Below the side covers of a floor scrubber, the drive wheels need a guard against shoes and splashes, one on each side.

- Widths count from the machine's centreline, heights from the floor, lengths from the wheel's axle.
- It hangs from the chassis plate's underside, 258 mm up. A frame rail ends at 265 mm out, and the plate at 293 mm.
- The wheel's hub reaches 264 mm out.
- The side cover's lower edge is 160 mm up, between 294.5 and 298.5 mm out. The guard passes inside it and should look flush below it.
- It should reach down to about 110 mm.
- Brushes and a litter tray slide out sideways up to 105 mm ahead of the axle.
- On the right side only, a 5 mm stud pokes down through the plate, 282 mm out and 27 mm ahead of the axle.

The guard is long, thin and open, so I cut and bend it from 1.5 mm DC01 and powder coat it.

A top flange lies under the chassis plate between rail and edge, with two 5.5 mm screw holes 120 mm apart. The sheet then drops at 292 mm out, which clears the wheel's hub by 27 mm and passes inside the cover. Just below the cover's edge it steps out by 5.25 mm, so its face comes within 0.5 mm of the cover's. It ends 106 mm above the floor.

It is 180 mm long, centred on the axle, and so leaves 15 mm to the way out of brushes and tray.

The section is the same along its length and the screws are symmetrical, so one piece serves both sides, turned half round. A 7 mm hole clears the stud on the right. On the left it is simply unused.

The part in CadQuery (millimetres):

```python
"""Skirt, drawn as on the left side: x outward from the machine's centreline, y to the rear from the axle, z up from 15 below the floor."""

import math
import cadquery as cq

SIDES = (-1, 1)

HEM = 175
SILL = 121
CLEAR = {3: 3.4, 4: 4.5, 5: 5.5, 6: 6.6, 8: 9, 10: 11}

FLOOR_Z = 273
AXLE_Y = 199
SKIRT_Y, SKIRT_L, SKIRT_SCREW_X = AXLE_Y, 180, 277  # beside the wheels, clear of the way out of rollers and hopper
FAN_MOUNT_D = 144
FAN_AT = (-210, 172)

t = 1.5
miter = t / 2 * math.tan(math.atan2(5.25, 11) / 2)  # rise of the sheet's corners at the two shallow bends

# the sheet's bends, outer face then inner face: x, z, radius
outer = [
    (292 + t / 2, FLOOR_Z, 2 * t),
    (292 + t / 2, HEM - 1 + miter, t),
    (297.25 + t / 2, HEM - 12 + miter, 2 * t),
]
inner = [
    (297.25 - t / 2, HEM - 12 - miter, t),
    (292 - t / 2, HEM - 1 - miter, 2 * t),
    (292 - t / 2, FLOOR_Z - t, t),
]

skirt = (
    cq.Workplane("XZ")
    .polyline(
        [(SKIRT_SCREW_X - 10, FLOOR_Z)]
        + [(x, z) for x, z, r in outer]
        + [(297.25 + t / 2, SILL), (297.25 - t / 2, SILL)]
        + [(x, z) for x, z, r in inner]
        + [(SKIRT_SCREW_X - 10, FLOOR_Z - t)]
    )
    .close()
    .extrude(SKIRT_L / 2, both=True)
)
for x, z, r in outer + inner:
    skirt = skirt.edges(cq.selectors.NearestToPointSelector((x, 0, z))).fillet(r)

top = cq.Workplane("XY", origin=(0, 0, FLOOR_Z))
skirt = (
    skirt.copyWorkplane(top)
    .pushPoints([(FAN_MOUNT_D / 2 - FAN_AT[0], SKIRT_Y - FAN_AT[1])])
    .hole(7, 3)  # passes the stud of a fan mount
)
skirt = (
    skirt.copyWorkplane(top)
    .pushPoints([(SKIRT_SCREW_X, k * 60) for k in SIDES])
    .hole(CLEAR[5], 3)
)

result = skirt
```
